- Closes the front of a plug-in module's sheet-metal case, and carries its moulded front and, in converters, a fan. All three must come off together for a fan change.
- Datum: middle of the case, and the face on which the moulded front's bosses rest.
- Case: inside 64 wide and 126 high, with a screw hole in each side wall 8 behind the datum, at ±42 in height.
- Moulded front: four bosses at ±24 across, 32 below and 56.5 above.
- Fan, behind: 60 mm frame, centred 3 above the middle, holes 50 apart, 70 g, fixed by two opposite corners. It must pass 4.4 l/s.
- Leads: a 15 mm grommet for 1 mm sheet, 14 right and 49 up.
- No finger may reach the fan.
- Six in each system, 12,000 a year.

At 12,000 a year a progressive die pays, so the plate is pressed from 1.0 mm DC01 steel and then yellow zinc plated.

It is 63 × 125, half a millimetre clear of the case all round. Four tabs, 12 wide, fold back along the case's walls, each with a tapped M3 collar 2.1 deep. Taking out four screws from the sides frees plate, front and fan together. The tabs sit at ±42, above and below the fan's frame, so they never meet it.

The air passes 69 square holes of 4.5 mm, at a pitch of 6, within the fan's circle. Together they open 1,400 mm², so 4.4 l/s goes through at about 3 m/s, and a finger stays out. Two 4.2 mm holes on a diagonal take clinch nuts for the fan. The bosses get 3.2 mm holes, and the grommet's hole clears the fan's frame.

The part in CadQuery (millimetres):

```python
"""Front plate. Carries bezel and fan, and comes off with them when the four screws in its tabs are out.

The brief's datum is at x = 0, y = 14 (CASE_FRONT), z = 89 (CASE_Z); y runs to the rear, z up.
"""

import math

import cadquery as cq

T, THIN = 1.5, 1.0  # frame sheet; covers and module cases. Every bend has a radius of one thickness
COLLAR, CLINCH = 1.1, 4.2  # a tapped collar gives four turns of thread; hole for an M3 self-clinching nut or standoff
RAIL_H = 23.5
FLOOR = RAIL_H + T
CASE_W = 66
CASE_H = 128
CASE_FRONT = 14
CASE_X, CASE_Z = CASE_W / 2, FLOOR + CASE_H / 2
PLATE_TAB, PLATE_SCREWS = 12, [(CASE_FRONT + 8, CASE_Z + s * 42) for s in (-1, 1)]  # on each side
VENT, VENT_PITCH, LOOM_AT, LOOM_D = 4.5, 6, (14, 138), 15
FAN_HOLES = 50
FAN_Z = 92
FAN_SCREWS = [(s * FAN_HOLES / 2, FAN_Z + s * FAN_HOLES / 2) for s in (-1, 1)]
BEZEL_SCREWS = [(x, z) for x in (-24, 24) for z in (57, 145.5)]


def flange(at, length, height, t):
    """A right-angle bend and its leg; at is the middle of the edge where the bend starts, on the outer face."""
    c = math.sqrt(0.5)
    return (
        cq.Workplane("XY", origin=at)
        .moveTo(0, 0)
        .threePointArc((2 * t * c, 2 * t * (1 - c)), (2 * t, 2 * t))
        .lineTo(2 * t, height)
        .lineTo(t, height)
        .lineTo(t, 2 * t)
        .threePointArc((t * c, t * (2 - c)), (0, t))
        .close()
        .extrude(length / 2, both=True)
    )


def grid(at, pitch, count):
    return [(at[0] + (i - (count[0] - 1) / 2) * pitch, at[1] + (k - (count[1] - 1) / 2) * pitch) for i in range(count[0]) for k in range(count[1])]


FRONT_VENTS = [q for q in grid((0, FAN_Z), VENT_PITCH, (9, 9)) if q[0] ** 2 + (q[1] - FAN_Z) ** 2 < 28 ** 2]

bend = CASE_X - 3 * THIN
plate = (
    cq.Workplane("XZ", origin=(0, CASE_FRONT, 0))
    .pushPoints([(0, CASE_Z)])
    .rect(CASE_W - 3 * THIN, CASE_H - 3 * THIN)
    .extrude(-THIN)
    .pushPoints([(hand * (bend + 2), z) for hand in (-1, 1) for _, z in PLATE_SCREWS])
    .rect(4, PLATE_TAB + 3)
    .cutBlind(-THIN)
    .pushPoints(FRONT_VENTS)
    .rect(VENT, VENT)
    .cutBlind(-THIN)
)
for points, d in (([LOOM_AT], LOOM_D), (BEZEL_SCREWS, 3.2), (FAN_SCREWS, CLINCH)):
    plate = plate.pushPoints(points).circle(d / 2).cutBlind(-THIN)

for y, z in PLATE_SCREWS:
    screw = cq.Workplane("YZ", origin=(CASE_X - THIN, y, z))
    tab = (
        flange((bend, CASE_FRONT, z), PLATE_TAB, 14, THIN)
        .union(screw.circle((3 + THIN) / 2).extrude(-(THIN + COLLAR)))
        .cut(screw.circle(3 / 2).extrude(-(THIN + COLLAR)))
    )
    plate = plate.union(tab).union(tab.mirror("YZ"))

result = plate
```
